This is the outer body of a camera mounted over a parts feeder. Datum: centre of the front end, y rearward, z up; mm.

- End covers, 150 x 60, seat at y = 0 and 186. Their spigots are 120 x 53 and 4 high, widening to 126.4 within 12.5 of mid-height. M4 screws: x ±64, z ±17.5.
- It slides over internals 126 wide within 12 of mid-height, 124 wide up to z 12.5 and 118 wide from z -22 to -17. Overall they span z -25 to 26.
- Top window: 45 x 27 at x -27.5, y 135.5. Glass 59 x 41 x 2 is taped inside, above z 26.5.
- Both narrow sides, mid-height: M8 x 1 inserts, 5 long, at y 93 and 133; 3 mm pins, 5 long, at y 54.5 and 152.
- Internal stays seat at y 165, with M3 screws at x ±67.2, z ±3.5.
- IP64, 50 N pushes.
- 400 a year; little tooling money.

At 400 a year an extrusion die pays, while a casting die would cost too much. The 6063-T6 tube has 3.5 mm broad walls and 4 mm narrow ones.

Full-length ribs, 8 mm high, take the M4 threads at both ends. They stand 120 mm apart, so the 118 mm internals pass with 1 mm a side. Another rib on each narrow side makes 11 mm of metal. The insert holes go 9.6 mm deep and stay blind, so no water enters there. That leaves 1.4 mm of metal, while the point of a common 7 mm drill is 2.1 mm long and would break through, so a flat-bottomed drill or an end mill must finish them to depth.

Extrusion does not locate the covers closely enough, so each end gets a milled seat, 120.4 x 53.4 mm and 4.5 mm deep. The two ribs at mid-height are milled back to y = 165 for the stays.

The tube is closed, so the glass rebate is undercut through the window. A 25 mm slot cutter passes the 27 mm opening and leaves 12.5 mm corners. It has to reach 8 mm under the lip, so its neck must be thinner than 9 mm; 8 mm will do. A 1 mm lip remains, which the glass laps by 7 mm.

The part in CadQuery (millimetres):

```python
"""Housing shell. An extruded tube along y, its origin in the middle of the front end.

WINDOW_Y, INSERT_Y, SIDE_PIN_Y, BED_Y and STAY_Y count from the front cover's outer face, PLATE_T ahead of that origin.
"""

import cadquery as cq

PITCH = {2.5: 0.45, 3: 0.5, 4: 0.7, 5: 0.8, 8: 1}
CORE = {2.5: 2.05, 3: 2.5, 4: 3.3, 5: 4.2, 8: 7}
RUN_OUT = 1.6  # pitches of drilled hole under a tap
LEAD_IN = 0.3
EDGE_BREAK = 0.2
DOWEL_SLIP = 3.07
DOWEL_DEPTH = 6.5
WIDTH, LENGTH, HEIGHT, CORNER_R = 150, 200, 60, 0.5
MID = HEIGHT / 2
PLATE_T = 7
SHELL_L = LENGTH - 2 * PLATE_T
BROAD_WALL, SIDE_WALL = 3.5, 4
PORT_X, PORT_V, PORT_RIB, PORT_THREAD = 64, 17.5, 8, 10  # solid ribs of the extrusion, drilled and tapped at each end
PAD_T, PAD_W = 11, 14  # rib that carries the inserts
WINDOW_X, WINDOW_Y, WINDOW_W, WINDOW_L, WINDOW_R = -27.5, 142.5, 45, 27, 2
WINDOW_LIP = 1
REBATE = 8
REBATE_R = 12.5
INSERT_Y, SIDE_PIN_Y = (100, 140), (61.5, 159)
INSERT_D, INSERT_SUNK = 8, 1
INSERT_L, TAP_LEAD = 5, 2  # the tap goes so many pitches past the insert
INSERT_THREAD = INSERT_SUNK + INSERT_L + TAP_LEAD * PITCH[INSERT_D]
SEAT_CUT, SEAT_DEPTH, SPIGOT_R = 0.2, 4.5, 3  # each end of the shell is milled to size for its plate's spigot
SPIGOT_H = 4
SPIGOT_PLAY = 0.2
PLATE_H = PLATE_T + SPIGOT_H
BED_L = 160
BED_Y = PLATE_H + 1 + BED_L / 2  # the bed that carries the internals stays 1 clear of the front cover's spigot
STAY_Y = BED_Y + BED_L / 2
STAY_THREAD = 6.2
STAY_SCREW = (67.2, 3.5)
STAY_RELIEF = (141, 26, 4.5)  # the inserts' ribs are milled back to the stays
SIDES = (-1, 1)


def oblong(width, length, radius):
    return cq.Sketch().rect(width, length).vertices().fillet(radius)


def four_ways(quarter):
    """A doubly symmetric outline from its first quarter."""
    half = quarter + [(-x, y, r) for x, y, r in reversed(quarter)]
    return half + [(-x, -y, r) for x, y, r in half]


def four(x, y):
    return [(x, y), (-x, y), (-x, -y), (x, -y)]


INNER_X, INNER_V, RIB_X = WIDTH / 2 - SIDE_WALL, MID - BROAD_WALL, PORT_X - PORT_RIB / 2
SHELL_ROOM = four_ways([
    (WIDTH / 2 - PAD_T, PAD_W / 2, 2), (INNER_X, PAD_W / 2, 3), (INNER_X, PORT_V - PORT_RIB / 2, 3), (RIB_X, PORT_V - PORT_RIB / 2, 3.9),
    (RIB_X, PORT_V + PORT_RIB / 2, 3.9), (INNER_X, PORT_V + PORT_RIB / 2, 2), (INNER_X, INNER_V, 2)])
SEAT_X, SEAT_V = RIB_X + SEAT_CUT, INNER_V + SEAT_CUT
PORTS = four(PORT_X, PORT_V)


def sketch_of(corners):
    points = [c[:2] for c in corners]
    sketch = cq.Sketch().polygon(points + points[:1])
    for radius in sorted({c[2] for c in corners}):
        spots = [c[:2] for c in corners if c[2] == radius]
        sketch = (
            sketch.reset()
            .vertices()
            .filter(lambda v: any(abs(v.X - x) < 1e-6 and abs(v.Y - y) < 1e-6 for x, y in spots))
            .fillet(radius)
        )
    return sketch.reset()


def tapped_hole(body, plane, points, d, depth):
    return (
        body.copyWorkplane(cq.Workplane(plane))
        .pushPoints(points)
        .cskHole(d, d + 2 * LEAD_IN, 90, depth)
        .pushPoints(points)
        .hole(CORE[d], depth + RUN_OUT * PITCH[d])
    )


room = cq.Workplane("XZ").placeSketch(sketch_of(SHELL_ROOM)).extrude(-SHELL_L)
shell = cq.Workplane("XZ").placeSketch(oblong(WIDTH, HEIGHT, CORNER_R)).extrude(-SHELL_L).cut(room)

ends = (cq.Plane.named("XZ"), cq.Plane((0, SHELL_L, 0), (1, 0, 0), (0, 1, 0)))
step = cq.Plane((0, STAY_Y - PLATE_T, 0), (1, 0, 0), (0, 1, 0))
for end in ends:
    shell = (
        shell.copyWorkplane(cq.Workplane(end))
        .placeSketch(oblong(2 * SEAT_X, 2 * SEAT_V, SPIGOT_R + SPIGOT_PLAY))
        .cutBlind(-SEAT_DEPTH)
    )
for end in ends:
    shell = tapped_hole(shell, end, PORTS, 4, PORT_THREAD)

shell = shell.copyWorkplane(cq.Workplane(step)).placeSketch(oblong(*STAY_RELIEF)).cutBlind(LENGTH - STAY_Y)
shell = tapped_hole(shell, step, four(*STAY_SCREW), 3, STAY_THREAD)

window_y = WINDOW_Y - PLATE_T
shell = (
    shell.copyWorkplane(cq.Workplane("XY", origin=(WINDOW_X, window_y, MID)))
    .placeSketch(oblong(WINDOW_W, WINDOW_L, WINDOW_R))
    .cutBlind(-BROAD_WALL)
)
shell = shell.newObject(shell.faces(">Z").val().innerWires()[0].Edges()).chamfer(EDGE_BREAK)
shell = (
    shell.copyWorkplane(cq.Workplane("XY", origin=(WINDOW_X, window_y, MID - WINDOW_LIP)))
    .placeSketch(oblong(WINDOW_W + 2 * REBATE, WINDOW_L + 2 * REBATE, REBATE_R))
    .cutBlind(WINDOW_LIP - BROAD_WALL)
)

for side in SIDES:  # both get the same holes, so the camera can be mounted by either
    flank = cq.Plane((side * WIDTH / 2, 0, 0), (0, 1, 0), (side, 0, 0))
    shell = tapped_hole(shell, flank, [(y - PLATE_T, 0) for y in INSERT_Y], INSERT_D, INSERT_THREAD)
    shell = shell.pushPoints([(y - PLATE_T, 0) for y in SIDE_PIN_Y]).hole(DOWEL_SLIP, DOWEL_DEPTH)

result = shell
```
